Thirteen cables enter a robot's base through a duct, and grinding dust must not follow them. This part closes the duct.

- It sits between a steel frame and the box wall, which stand 6.8 mm apart. Both have the same opening, 116 by 48 mm, centred on the datum.
- Cables at y = −10: 12 mm at x = −45 and −27, 7 mm at −9 and 9, 10 mm at 27, 7 mm at 45.
- Cables at y = 12: six of 5.5 mm from x = −42 to 28, 14 apart, and one of 4.5 mm at x = 42.
- The frame is 68 mm high here. Screw heads of 8.5 mm stand on it at x = ±72, y = ±20.
- The cables are clamped elsewhere, so there is no pull. Their ends are threaded through before the connectors are wired.
- 300 a year.

The part has to fill an uneven gap and hug thirteen cables without carrying load, so I use soft foam. A 10 mm sheet squeezed into 6.8 mm is compressed by about a third, which takes up the roughness of a cast wall.

The outline is 132 by 66 mm. That laps the opening by 8 mm at the ends and 9 mm above and below, and passes the screw heads by 1.75 mm. Each hole is 1 mm smaller than its cable, so they run from 3.5 to 11 mm. The holes lie inside the opening, where nothing squeezes the foam: with the cable's own diameter it would only touch the jacket, and a cable that is slightly thin would leave a gap for dust. In the smaller hole soft foam grips the jacket, and still stretches to let a bare contact through.

Laser cutting needs no tool for 300 a year. The holes that are small for the 10 mm thickness would come out tapered, so they are cored in a jig. The gland is glued to the frame, so that it comes out with the frame.

The model, in CadQuery:

```python
"""Cable gland."""

import math
import cadquery as cq


def polar(radius, angle):
    return radius * math.cos(math.radians(angle)), radius * math.sin(math.radians(angle))


def circle(pcd, count, start=0):
    return [polar(pcd / 2, start + 360 * k / count) for k in range(count)]


POWER_D = (12, 12, 10, 7, 7, 7)
SIGNAL_D = 5.5
EARTH_D = 4.5
BUNDLE_AT, BUNDLE_R = (11, -8), 9.8  # how twelve of the cables lie further on, eight in a bundle and four beside it; here this only sets their order in each row
BUNDLE = [(0, 0)] + circle(2 * BUNDLE_R, 7)
LANES = [(-10, 16), (3, 20), (-19, 3), (-17, -10)] + [(BUNDLE_AT[0] + x, BUNDLE_AT[1] + y) for x, y in (BUNDLE[k] for k in (0, 6, 4, 5, 7, 1, 2, 3))]
GLAND_SIZE = (132, 66)
GLAND_T = 10
SNUG = 1  # each hole is this much smaller than its cable, so that the foam grips the jacket
GLAND_ROWS = (-10, 12)
GLAND_PITCHES = (18, 14)
*GLAND_HOLES, EARTH_WAY = [(GLAND_PITCHES[k % 2] * (sorted(LANES[k % 2::2], key=lambda other: -other[1]).index(lane) - 2.5 - k % 2 / 2), GLAND_ROWS[k % 2], SIGNAL_D if k % 2 else POWER_D[k // 2])
                           for k, lane in enumerate(LANES)] + [(3 * GLAND_PITCHES[1], GLAND_ROWS[1], EARTH_D)]


result = cq.Workplane("XY").rect(*GLAND_SIZE).extrude(GLAND_T).edges("|Z").fillet(5)
for x, y, d in GLAND_HOLES + [EARTH_WAY]:
    result = result.faces(">Z").workplane(origin=(0, 0, 0)).moveTo(x, y).hole(d - SNUG)
```
